- Carries an optical read head beside a carriage, over a fixed scale. Any flexing shows up as a position error.
- Datum: the carriage's vertical side face; heights from the read head's top.
- Carriage: two M3 threads, 32 mm apart, 6 mm up.
- Read head: 30 × 8 × 10 mm, 8 g, with two M2.5 threads in its top, 18 mm apart along the travel and 6.5 mm out from the face.
- The head's height must be adjustable by at least 0.5 mm each way, to set its gap.
- A fixed guard stands 11.5 mm out from the face. Its lip passes 10.5 mm up.
- Acceleration about 20 m/s²; dry air.
- 500 a year.

The head's inertia is only 0.008 × 20 = 0.16 N, so stiffness and room matter more than strength. A bent sheet angle would need a bend radius just where the screw heads sit. I mill a solid L from 6061-T6 instead, lying on its back.

- **Back:** 3 mm thick, 9.5 mm high and 42 mm long, flat against the carriage.
- **Slots:** two upright slots with 1.2 mm between centres move the head 0.6 mm up or down.
- **Foot:** 2.5 mm thick and reaching 10.5 mm out, 1 mm short of the guard. Two 2.9 mm holes take the head's screws from above.

The top edge stays 1 mm under the guard's lip at mid-setting, and 0.4 mm at the highest.

CAD program (CadQuery, mm):

```python
"""Head bracket. Its back is y = 0, its underside z = 0."""

import cadquery as cq

CLEARANCE = {2.5: 2.9, 3: 3.4, 4: 4.5, 5: 5.5}
STRIP_Y = 57.5
STRIP_W = 12
SCALE_Y = 70
HEAD_H = 10
HEAD_Z = 27.5
HEAD_PITCH = 18
BRACKET_L, BRACKET_W, BRACKET_H, BRACKET_T, BRACKET_FOOT = 42, 10.5, 9.5, 3, 2.5
BRACKET_PITCH, BRACKET_SCREW_Z, BRACKET_ADJUST = 32, 43.5, 1.2  # the slots set the head's ride height
CARRIAGE_FAR_Y = STRIP_Y + STRIP_W / 2


def row(pitch, count, middle=0):
    return [middle + (k - (count - 1) / 2) * pitch for k in range(count)]


slots = (
    cq.Workplane("XZ")
    .pushPoints([(x, BRACKET_SCREW_Z - HEAD_Z - HEAD_H) for x in row(BRACKET_PITCH, 2)])
    .slot2D(BRACKET_ADJUST + CLEARANCE[3], CLEARANCE[3], 90)
    .extrude(-BRACKET_T)
)
holes = (
    cq.Workplane("XY")
    .pushPoints([(x, SCALE_Y - CARRIAGE_FAR_Y) for x in row(HEAD_PITCH, 2)])
    .circle(CLEARANCE[2.5] / 2)
    .extrude(BRACKET_FOOT)
)
foot = cq.Workplane("XY").box(BRACKET_L, BRACKET_W, BRACKET_FOOT, centered=(True, False, False))
bracket = (
    cq.Workplane("XY")
    .box(BRACKET_L, BRACKET_T, BRACKET_H, centered=(True, False, False))
    .union(foot)
    .cut(slots)
    .cut(holes)
)

result = bracket
```
